- Dark belt between upper and lower covers of a delivery robot, left half. It hides their screws and comes off before them.
- Datum: floor midway between the wheels, x forward, y left, z up. Body surface as supplied, about 208 half width at z 280.
- Upper cover's edge, side view: (-230, 243), (-14, 496), (230, 700). Lower cover's: (-74, 243), (39, 502), (240, 646). Behind x -67 it runs down to z 203, the top of the robot's base.
- M4 threads: side plate at y 134, (x, z) = (-190, 221) and (-62, 367); front plate at x 180, y 58, z 667.
- Light: 14 mm wide, on a curve from (-30, 438) to (154, 653).
- Camera at the centre, z 667, 90 × 25. Edge sensor at (152, 128, 679), looking forward and 40 degrees down.
- UL 94 V-0. 2,000 a year.

The belt winds from nose to tail on a doubly curved body, which only a moulding follows. I use black ABS V0, 3 mm thick.

It lies 2 mm below the neighbouring covers and keeps 1.3 mm from their edges along the sides, which the draft widens to 2.5 mm at the centre of nose and tail. Small errors between three large mouldings then read as a shadow line, not a step.

Three screws hold it. Two sit at the bottom of tapered wells that run down to the side plate, so the thin belt is clamped on metal and does not bow under their pull. The third goes through a tab behind the nose, where the belt turns across the robot and a side screw could not pull it in.

The tail end needs a rib. From the rear screw the belt runs some 165 mm across to the seam, and no screw can hold it there. With I = 38 × 3³ / 12 = 85.5 mm⁴ and 2,300 MPa for ABS, a push of 1 N at the seam would bend the bare strip in by 165³ / (3 × 2,300 × 85.5) = 7.6 mm. So a level rib runs inside it from the seam to just past the rear screw, 12 mm deep and some 1.7 mm thick. At the screw's own height the side plate's corner would leave it hardly any depth. It therefore lies at z 206, between the base's top and the plate's lower edge at z 209, about 2 mm from each, and the belt still comes off sideways. With the rib, I is about 1,300 mm⁴, and the same push bends the belt in by 7.6 × 85.5 / 1,300 = 0.5 mm. As the rib lies below the belt's middle, the belt also twists a little, so I reckon with about 0.8 mm. The rib thins inward from 2.3 mm at most, which gives it draft along the mould's pull.

The light's slot is 14.4 mm wide. The camera's window is 1 mm larger than the camera at its side and opens to the centre, so the right half completes it. A separate window, 11 × 26 mm and flared outward, follows the edge sensor's downward view. The edges get extra draft round nose and tail, where they lie along the mould's pull.

The part in build123d (millimetres):

```python
"""Left band."""

import functools
import math
from build123d import *

BODY_ROWS = [
    (186, -250, 250, 210, 2.8, 3.2, 0), (280, -251, 248, 208, 2.7, 3.2, 0), (370, -250, 241, 205, 2.6, 3.1, 0),
    (455, -245, 233, 201, 2.5, 3.1, 0), (535, -235, 224, 196, 2.45, 3.0, 0), (610, -221, 215, 189, 2.4, 3.0, 0.01),
    (680, -204, 209, 182, 2.45, 3.0, 0.03), (740, -188, 206, 176, 2.55, 3.0, 0.06), (790, -173, 202, 171, 2.7, 3.1, 0.1),
    (829, -160, 198, 167, 2.85, 3.2, 0.13), (856, -149, 193, 164, 3.0, 3.3, 0.15), (875, -141, 187, 161, 3.1, 3.4, 0.16),
    (889, -136, 180, 157, 3.2, 3.5, 0.16), (900, -131, 172, 151, 3.3, 3.6, 0.16), (908, -125, 163, 143, 3.4, 3.7, 0.16),
    (913, -117, 153, 134, 3.5, 3.8, 0.16), (916, -107, 141, 124, 3.6, 3.8, 0.16)]
DRAFT = 1.5
LEAN = math.tan(math.radians(DRAFT))
SEAM, GAP = 0.4, 1.3  # half the seam on the centre line; the gap round the band
UPPER_EDGE = [(-280, 243), (-230, 243), (-187, 244), (-155, 250), (-131, 265), (-114, 291), (-100, 326), (-77, 381), (-47, 441),
              (-14, 496), (23, 547), (62, 594), (106, 638), (151, 673), (192, 693), (230, 700), (270, 702)]
LOWER_EDGE = [(-60, 238), (-74, 243), (-80, 258), (-75, 285), (-54, 341), (-27, 399), (5, 454), (39, 502), (84, 554), (130, 597),
              (170, 625), (204, 640), (240, 646), (270, 647)]
LIGHT_LINE = [(-30, 438), (-4, 484), (33, 538), (75, 587), (114, 624), (154, 653)]
LIGHT_W, BAND_SUNK, BAND_WALL = 14, 2, 3
SLOT = (203, 238)
SHEET, SIDE_Y = 2, 134  # the upper frame's sheet, and its side plates' outer face
CAMERA_X = 180
CAMERA_Z = 667
EDGE_AT = (152, 679)
EDGE_DIP = 40
EDGE_SENSOR = (20, 24, 9)
EDGE_WINDOW = (11, 26)
M4 = 4.5
FLOOR = 2.5  # under a screw's head in a moulding


def at(point, up, along=None):
    """A place whose z is up: a screw's head side."""
    return Location(Plane(point, x_dir=along, z_dir=up))


UP = (0, 0, 1)
FORE = (1, 0, 0)
SIDES = (-1, 1)  # right, left
INNER_Y = SIDE_Y - SHEET  # between the side plates
BAND_SCREWS, BAND_FRONT_Y = [(-190, 221), (-62, 367)], 58
RIGHT = Plane((0, -SIDE_Y, 0), FORE, (0, -1, 0))  # the right side plate's outer face: (x, z), and outward
EDGE_BEAM = Vector(FORE).rotate(Axis.Y, EDGE_DIP)
EDGE_PLACES = [at((EDGE_AT[0], s * INNER_Y, EDGE_AT[1]), (0, -s, 0), EDGE_BEAM) for s in SIDES]


def on_beam(place, distance):
    return (place * Pos(distance, 0, EDGE_SENSOR[2] / 2)).position


def outline(row):
    """The right half of a section, from nose to tail. It leans back from the centre line by the draft."""
    z, rear, front, half, n_rear, n_front, slope = row
    middle, points = (rear + front) / 2, []
    for k in range(17):
        c, s = math.cos(k * math.pi / 16), math.sin(k * math.pi / 16) if k < 16 else 0
        n = n_front if c > 0 else n_rear
        full = (abs(c) ** n + s ** n) ** (-1 / n)
        x = middle + c * full * (front - middle - LEAN * half * s * full)
        points.append(Vector(x, -half * s * full, z + slope * x))
    return points


def lofted(rows, depth, closed):
    """The solid that lies depth under the surface through rows; closed: its top sinks by that too."""
    net, wires = [outline(r) for r in rows], []
    for i, ring in enumerate(net):
        below, above, points, slope = net[max(i - 1, 0)], net[min(i + 1, len(net) - 1)], [], rows[i][6]
        for k, p in enumerate(ring):
            along = ring[k + 1] - ring[k - 1] if 0 < k < 16 else Vector(0, -1 if k == 0 else 1, 0)
            if 0 < i < len(net) - 1:
                inward = along.cross((above[k] - p).normalized() + (p - below[k]).normalized())
            else:
                inward = Vector(slope, 0, -1) if closed and i else along.cross(Vector(UP))
            points.append(p + inward.normalized() * depth)
        ways = [Vector(-LEAN, s, -LEAN * slope) * abs(points[k].Y) for s, k in ((-1, 1), (1, 15))]
        half = Edge.make_spline(points, ways, parameters=list(range(17)), scale=False)
        wires.append(Wire([half, half.mirror(Plane.XZ)]))
    return Solid.make_loft(wires)


@functools.cache
def skin(depth=0):
    return lofted(BODY_ROWS, depth, True)


def rounded(points, radius):
    """A face through points in the xy plane, with rounded corners."""
    if sum(a[0] * b[1] - a[1] * b[0] for a, b in zip(points, [*points[1:], points[0]])) < 0:
        points = points[::-1]
    face = Face(Wire.make_polygon(points))
    return face.fillet_2d(radius, face.vertices()) if radius else face


def pad(length, width, radius):
    return rounded([(-length / 2, -width / 2), (length / 2, -width / 2), (length / 2, width / 2), (-length / 2, width / 2)], radius)


def flared(face, height, degrees=DRAFT):
    """A face raised along its normal, growing by the draft."""
    return Solid.extrude_taper(face, face.normal_at() * height, -degrees)


def cone(place, radius, z0, z1, degrees=1):
    """A round core along a place's z that grows from z0 to z1."""
    return place * Solid.make_cone(radius, radius + (z1 - z0) * math.tan(math.radians(degrees)), z1 - z0, Plane.XY.offset(z0))


def rod(place, d, z0, z1):
    return place * Solid.make_cylinder(d / 2, z1 - z0, Plane.XY.offset(z0))


def shifted(points, by):
    """A line of points moved to its left."""
    ring = [Vector(p) for p in points]
    steps = [(b - a).normalized() for a, b in zip(ring, ring[1:])]
    ways = [(a + b).normalized() for a, b in zip([steps[0], *steps], [*steps, steps[-1]])]
    return [(p.X - w.Y * by, p.Y + w.X * by) for p, w in zip(ring, ways)]


def side_view(y, *runs):
    """An outline in side view, y right of the centre. Runs of three points or more are curves."""
    edges = [Edge.make_spline([Vector(p) for p in run]) for run in runs if len(run) > 2]
    edges += [Edge.make_line(a[-1], b[0]) for a, b in zip(runs, [*runs[1:], runs[0]])]
    return Plane.XZ.offset(y) * Wire(edges)


def light_outline(width, y):
    """The band's light in side view, with round ends."""
    left, right = shifted(LIGHT_LINE, width / 2), shifted(LIGHT_LINE, -width / 2)
    edges = [Edge.make_spline([Vector(p) for p in side]) for side in (left, right)]
    for k, inner in ((0, 1), (-1, -2)):
        end = Vector(LIGHT_LINE[k])
        edges.append(Edge.make_three_point_arc(left[k], end + (end - Vector(LIGHT_LINE[inner])).normalized() * width / 2, right[k]))
    return Plane.XZ.offset(y) * Wire(edges)


def light_slot(width):
    return Solid.extrude(Face(light_outline(width, 100)), (0, -150, 0))


WELL_R, WELL_WALL = 4.3, 1.8


def well(place, length, draft=1, hole=M4):
    """A cup that sinks an M4 screw down to the frame: its body, and what is cored out of it."""
    return cone(place, WELL_R + WELL_WALL, 0, length, draft), [cone(place, WELL_R, FLOOR, length + 10, draft), rod(place, hole, -1, FLOOR + 1)]


BAND_WELLS = [Location(RIGHT) * Pos(x, z) for x, z in BAND_SCREWS]
BAND_TAB = at((CAMERA_X, -BAND_FRONT_Y, CAMERA_Z), FORE, (0, 1, 0))
BAND_TAPER = (120, 1.2)  # draft on its edges round nose and tail: from so far off the centre, so much
CAMERA = (25, 90, 25)


TAIL_RIB_Z, TAIL_RIB = 206, 12  # midway between the base's top and the side plate's lower edge; its depth behind the wall


def reach(body, start, way):
    """Where a ray from inside leaves a body."""
    return max((p for p, _ in body.find_intersection_points(Axis(start, way))), key=lambda p: p.dot(Vector(way)))


def tail_rib():
    """A level rib from the seam to past the rear screw, under the side plate. It thins inward, for its draft.
    Its outer edge is measured on the skin, 1 inside the band's face."""
    z = TAIL_RIB_Z
    half = lambda v: 0.65 + v * math.tan(math.radians(1))
    wedge = Solid.extrude(rounded([(-half(-20), -20), (half(-20), -20), (half(40), 40), (-half(40), 40)], 0), (0, 0, 220))
    in_wall = [(reach(skin(BAND_SUNK + 1), (0, y, z), (-1, 0, 0)).X, y) for y in range(-2, -171, -14)]
    plan = rounded(in_wall + shifted(in_wall, BAND_WALL - 1 + TAIL_RIB)[::-1], 0)
    return (at((-251.4, 10, z), (0.48, -1, 0), UP) * wedge) & Solid.extrude(Plane.XY.offset(z - 5) * plan, (0, 0, 10))


def edge_window(length):
    """The opening in the band that an edge sensor looks through."""
    middle = on_beam(EDGE_PLACES[0], 37)
    return flared(Plane((middle.X - 14, middle.Y, middle.Z), (0, 1, 0), FORE) * pad(*EDGE_WINDOW, 3), length)


@functools.cache
def make_right_band():
    """The black band, which runs on round the tail as a waist."""
    edge = lambda y, less: side_view(y, shifted(UPPER_EDGE, -GAP - less), shifted(LOWER_EDGE, GAP + less)[::-1], [(-67, SLOT[0] + 0.4 + less)], [(-280, SLOT[0] + 0.4 + less)])
    wells, (_, width, height) = [well(p, 90) for p in BAND_WELLS], CAMERA
    tab = Solid.make_loft([(Plane.YZ.offset(y) * Pos(0, 1.35) * pad(high, thick, 0)).outer_wire() for y, high, thick in ((8, 13, 2.4), (-72, 14.6, 4))], True)
    window = rounded([(-width / 2 - 1, -height / 2 - 1), (10, -height / 2 - 1.6), (10, height / 2 + 1.6), (-width / 2 - 1, height / 2 + 1)], 9)
    with BuildPart() as band:
        add(skin(BAND_SUNK) & Solid.make_loft([edge(SEAM, BAND_TAPER[1]), edge(BAND_TAPER[0], 0), edge(300, 0)], True))
        add(skin(BAND_SUNK + BAND_WALL), mode=Mode.SUBTRACT)
        add([tail_rib()] + [body & skin(BAND_SUNK + 1) for body in (BAND_TAB * tab, *(body for body, _ in wells))])
        add([core for _, cores in wells + [well(BAND_TAB, 40)] for core in cores] + [light_slot(LIGHT_W + 0.4)], mode=Mode.SUBTRACT)
        add(Plane((CAMERA_X, 0, CAMERA_Z), (0, 1, 0), FORE) * Solid.extrude(window, (0, 0, 50)), mode=Mode.SUBTRACT)
        add(edge_window(30), mode=Mode.SUBTRACT)
    return band.part


with BuildPart() as band:
    add(make_right_band().mirror(Plane.XZ))

result = band.part
```
